We need the carrier for the drive electronics at the front of a motion simulator's base, 30 a year, indoors. Datum: base centre, x aft, y right, z = 0 on top of the cross members.

It bolts to M5 threads at x -627.5/-249, y ±262. It carries four servo drives (1.3 kg, M5, x -690/-570, y ±73/±195), two hot braking resistors (M4, x -345/-290, y ±101) under a heat shield (M4, x -365/-295, y ±128), a control board (x -475/-405, y ±65), two cable entries (M4, x -270, y ±150/±240) and its own M6 earth stud (x -500, y 150).

Four 120 mm fans, holes on a 105 mm pitch, blow in from the front. A removable hood drops over it, 593 mm wide inside, with the inner face of its back at x = -242.5; its front edge leans 9° forward from x = -780. Hood screws: x = -700 and -360, z = 20. Shaft bearings at x = -465, y = ±277, 80 × 24 mm, stand 9 mm above z = 0. The 40 mm shaft between them passes 2 mm below z = 0; its 52 mm collars, 6 mm wide and beside the bearings' inner faces, rise 4 mm above it. Hot air must not rise past the cables.

Everything here bolts to a floor or a front, so one folded sheet can carry it all. I use 2 mm DC01, laser cut and bent, which needs no tooling at 30 a year.

The floor lies straight on the cross members. Its front edge folds up into a fan panel that leans forward 9° with the hood. Slots 8 mm wide, cut as arcs, form the four grilles and leave the panel in one piece.

Four side tabs, 40 mm wide, fold up to meet the hood's cheeks at its screws. Full side walls would only get in the way of wiring, since the hood closes the sides.

Each side has a notch from x = -511 to -419 that clears the shaft bearing and its collar. Fourteen slots under the resistors let the fans push hot air out downward. Holes for the resistors, shield, cable entries and hood screws are 6 mm for M4 rivet nuts, because 2 mm of sheet holds too little thread. The board's four holes take pressed stand-offs. The single 6.6 mm hole takes the earth stud, which needs bare metal round it.

The model, in CadQuery:

```python
"""Fan chassis. x and y are the brief's; z = 0 lies 125 mm lower, so the top of the cross members is at DECK_Z."""

import math
import cadquery as cq

SIDES = {-1: "left", 1: "right"}
CLEAR = {3: 3.4, 4: 4.5, 5: 5.5, 6: 6.6, 8: 9, 10: 11, 12: 13.5}
RIVET_HOLE = {4: 6, 5: 7, 6: 9}
BASE_L = 1300
SILL = 45
SILL_Z = 35
DECK_Z = SILL_Z + 2 * SILL
END_X = BASE_L / 2 - SILL / 2
BEARER_X = (-238, 126)
BEARER_HOLE = 11
BOX_SCREW_Y = 262
ROCKER_X = -465
SADDLE_Y = 277
CASE_T, LID_T = 2, 1.5
FAN_HALF = 298
FAN_TAIL = (-241, 304)
FAN_PANEL_X, FAN_PANEL_LEAN, FAN_Y, FAN_UP, FAN_PITCH, FAN_TABS = -750, 9, (-219, -73, 73, 219), 84, 105, (-700, -360)
TAB_Z = 145
DRIVE_X = -630
DRIVE_SCREW = 60
DRIVE_Y = (-195, -73, 73, 195)
RESISTOR_X = (-345, -290)
RESISTOR_SCREW = 101
SHIELD_SCREWS = ((-365, -295), 128)
FLOOR_VENTS_X, FLOOR_VENT = range(-365, -268, 16), (8, 10, 80)  # the resistors' hot air leaves downward: a slot's width and its ends
BOARD_X = -440
BOARD_HOLES = (35, 65)
EARTH_STUDS = ((-500, 150), (300, 215))
ENTRY_Y = 195
ENTRY_SCREWS = (-270, 45)


def sin(degrees):
    return math.sin(math.radians(degrees))


def cos(degrees):
    return math.cos(math.radians(degrees))


def polar(r, angle, centre=(0, 0)):
    return centre[0] + r * cos(angle), centre[1] + r * sin(angle)


def grid(xs, ys):
    return [(x, y) for x in xs for y in ys]


def corners(x, y):
    return grid((-x, x), (-y, y))


DRIVE_HOLES = grid((DRIVE_X - DRIVE_SCREW, DRIVE_X + DRIVE_SCREW), DRIVE_Y)
FAN_CASE_HOLES = grid((-END_X, BEARER_X[0] - BEARER_HOLE), (-BOX_SCREW_Y, BOX_SCREW_Y))
ENTRY_HOLES = [(ENTRY_SCREWS[0], side * ENTRY_Y + k * ENTRY_SCREWS[1]) for side, k in grid(SIDES, SIDES)]
RESISTOR_HOLES, SHIELD_HOLES = grid(RESISTOR_X, (-RESISTOR_SCREW, RESISTOR_SCREW)), grid(SHIELD_SCREWS[0], (-SHIELD_SCREWS[1], SHIELD_SCREWS[1]))
BOARD_POSTS = [(BOARD_X + x, y) for x, y in corners(*BOARD_HOLES)]


def flange(section, edge, width, height, lean=0):
    """A wall with its bend, up from the floor's edge and leaning outward; height is that of the flat part."""
    t = CASE_T
    centre, end = (edge, DECK_Z + 2 * t), lean - 180
    middle = (end - 90) / 2
    outer, inner = polar(2 * t, end, centre), polar(t, end, centre)
    return (
        section.moveTo(*polar(2 * t, -90, centre))
        .threePointArc(polar(2 * t, middle, centre), outer)
        .lineTo(*polar(height, 90 + lean, outer))
        .lineTo(*polar(height, 90 + lean, inner))
        .lineTo(*inner)
        .threePointArc(polar(t, middle, centre), polar(t, -90, centre))
        .close()
        .extrude(width / 2, both=True)
    )


def arc_slot(sketch, width, centre, r, start, end):
    """A slot along an arc, with round ends."""
    w, middle = width / 2, (start + end) / 2
    return (
        sketch.moveTo(*polar(r + w, start, centre))
        .threePointArc(polar(r + w, middle, centre), polar(r + w, end, centre))
        .threePointArc(polar(w, end + 90, polar(r, end, centre)), polar(r - w, end, centre))
        .threePointArc(polar(r - w, middle, centre), polar(r - w, start, centre))
        .threePointArc(polar(w, start - 90, polar(r, start, centre)), polar(r + w, start, centre))
        .close()
    )


def make_floor(half):
    t, tail, notch_y = CASE_T, FAN_TAIL[0] - LID_T - 1, SADDLE_Y - 24
    width, y0, y1 = FLOOR_VENT
    floor = (
        cq.Workplane("XY", origin=(0, 0, DECK_Z))
        .moveTo((FAN_PANEL_X + tail) / 2, 0)
        .rect(tail - FAN_PANEL_X, 2 * half)
        .extrude(t)
        .pushPoints([(ROCKER_X, -half), (ROCKER_X, half)])
        .rect(2 * 46, 2 * (half - notch_y))
        .cutBlind(t)
        .edges("|Z")
        .filter(lambda e: abs(abs(e.Center().y) - notch_y) < 0.1)
        .fillet(5)
    )
    for d, centres in (
        (CLEAR[5], FAN_CASE_HOLES + DRIVE_HOLES),
        (RIVET_HOLE[4], RESISTOR_HOLES + SHIELD_HOLES + ENTRY_HOLES),
        (4.2, BOARD_POSTS),
        (CLEAR[6], EARTH_STUDS[:1]),
    ):
        floor = floor.pushPoints(centres).circle(d / 2).cutBlind(t)
    return (
        floor.pushPoints([(x, k * (y0 + y1) / 2) for x, k in grid(FLOOR_VENTS_X, SIDES)])
        .slot2D(y1 - y0 + width, width, 90)
        .cutBlind(t)
    )


def make_tab(x, half):
    """A tab, bent up from the floor's side edge, for the screw of a lid."""
    return (
        flange(cq.Workplane("YZ", origin=(x, 0, 0)), -half, 40, 28)
        .edges("|Y and >Z")
        .fillet(4)
        .faces("<Y")
        .workplane(origin=(x, 0, TAB_Z))
        .hole(RIVET_HOLE[4])
    )


def make_panel(half):
    t = CASE_T
    x, z = polar(2 * t, FAN_PANEL_LEAN - 180, (FAN_PANEL_X, DECK_Z + 2 * t))
    outside = cq.Plane(origin=(x, 0, z), xDir=(0, 1, 0), normal=(cos(FAN_PANEL_LEAN), 0, sin(FAN_PANEL_LEAN)))
    fans = [(y, FAN_UP) for y in FAN_Y]
    panel = (
        flange(cq.Workplane("XZ"), FAN_PANEL_X, 2 * half, 170, FAN_PANEL_LEAN)
        .copyWorkplane(cq.Workplane(outside))
        .pushPoints([(x + dx, y + dy) for x, y in fans for dx, dy in corners(FAN_PITCH / 2, FAN_PITCH / 2)])
        .circle(CLEAR[4] / 2)
        .cutBlind(t)
    )
    for fan in fans:
        for r in (22, 32, 42, 52):
            reach = 22.5 - 330 / r
            for a in range(0, 360, 45):
                panel = arc_slot(panel, 8, fan, r, a + 22.5 - reach, a + 22.5 + reach)
    return panel.cutBlind(t)


def make_fan_chassis():
    half = FAN_HALF - LID_T - 2 * CASE_T
    part = make_floor(half).union(make_panel(half))
    for x in FAN_TABS:
        tab = make_tab(x, half)
        part = part.union(tab).union(tab.mirror("XZ"))
    return part


result = make_fan_chassis()
```
